A steering servo stands up through the floor of a robot's dry electronics room. This cover keeps the road's water on the servo's side. 200 a year.

Datum: middle of the floor's opening, at the height where the cover sits; x points to the robot's end.

- Opening: 128 × 196 mm with 25 mm corners.
- Round it lies a soft hollow seal 8 mm wide, from 2 to 10 mm outside the opening, pushing up with 0.15 N/mm.
- M4 standoffs end at the datum height, at (±55, ±116).
- Servo: 80 mm across, centred at x 19, with its top 32 mm up. One of the two also rocks ±5° sideways, about an axis 102 mm below the datum.
- Two 6 mm servo cables must leave upward through M16 glands, clear of the servo.
- -20 to +40 °C.

The cover needs a closed skin with no joint and little strength. Vacuum forming in 3 mm ASA gives that from one simple tool.

The walls lean 5° and the top edge is rounded to 9 mm, so the sheet releases and does not thin sharply. At the base the inside matches the opening. The hood is 53 mm high, which leaves 18 mm over the servo at rest and about 15 mm when it rocks.

The flange is 154 × 246 mm. It covers the seal's outer line of 148 × 216 mm and reaches past it at the ends, where the four screws sit outside the seal. They bear on the standoffs, so tightening them does not crush the seal.

The gland holes are in the roof at (-36, ±20). There the glands' nuts hang beside the servo, not over it.

CAD program (FreeCAD, mm):

```python
"""Servo hood. It shuts the deck's opening over a steering servo."""

import math
import FreeCAD as App
import Part
from FreeCAD import Vector

CLEAR = {3: 3.4, 4: 4.5, 5: 5.5, 6: 6.6, 8: 9, 10: 11}
WALL = 3
HOOD_OPENING = (128, 196, 25)
HOOD_H = 53
HOOD_DRAFT = 5
HOOD_EDGE = 9
HOOD_FLANGE = (154, 246)
HOOD_SCREW, HOOD_LEAD = (55, 116), (-36, 20)
HOOD_ROOF_T = 2.75  # the sheet thins as it is drawn
HOOD_TOP = HOOD_H - WALL + HOOD_ROOF_T
GLANDS = {"Cable gland": (16, 6), "Motor gland": (20, 9)}
GLAND_HOLE = GLANDS["Cable gland"][0] + 0.25
SIDES = (1, -1)


def tan(angle):
    return math.tan(math.radians(angle))


def mirrored(x, y):
    return [(u * x, v * y) for u in SIDES for v in SIDES]


def grown(size, by):
    """The sizes of a rounded rectangle, larger all round."""
    return size[0] + 2 * by, size[1] + 2 * by, size[2] + by


def rounded_rectangle(length, width, radius, z):
    x, y = length / 2 - radius, width / 2 - radius
    centres = [(x, y), (-x, y), (-x, -y), (x, -y)]
    arcs = [
        Part.makeCircle(radius, Vector(cx, cy, z), Vector(0, 0, 1), 90 * i, 90 * (i + 1))
        for i, (cx, cy) in enumerate(centres)
    ]
    edges = []
    for arc, following in zip(arcs, arcs[1:] + arcs[:1]):
        edges += [arc, Part.makeLine(arc.Vertexes[-1].Point, following.Vertexes[0].Point)]
    return Part.Wire(edges)


def drilled(d, depth, x, y, z):
    """A drill that goes down from z."""
    return Part.makeCylinder(d / 2, depth, Vector(x, y, z - depth))


def hood_block(inset, low=0):
    top = HOOD_H - inset
    sections = [
        rounded_rectangle(*grown(HOOD_OPENING, WALL - inset - z * tan(HOOD_DRAFT)), z)
        for z in (low, top)
    ]
    block = Part.makeLoft(sections, True, True)
    rim = [e for e in block.Edges if e.CenterOfMass.z > top - 0.01]
    return block.makeFillet(HOOD_EDGE - inset, rim)


HOOD_LEADS = [(HOOD_LEAD[0], hand * HOOD_LEAD[1]) for hand in SIDES]

length, width = HOOD_FLANGE
hood = Part.makeBox(length, width, WALL, Vector(-length / 2, -width / 2, 0))
hood = hood.fuse(hood_block(0)).removeSplitter()
hood = hood.cut(hood_block(WALL))
hood = hood.cut(Part.makeBox(length, width, WALL, Vector(-length / 2, -width / 2, HOOD_TOP)))
for x, y in mirrored(*HOOD_SCREW):
    hood = hood.cut(drilled(CLEAR[4], WALL, x, y, WALL))
for x, y in HOOD_LEADS:
    hood = hood.cut(drilled(GLAND_HOLE, WALL, x, y, HOOD_H))

result = hood
Part.show(result)
```
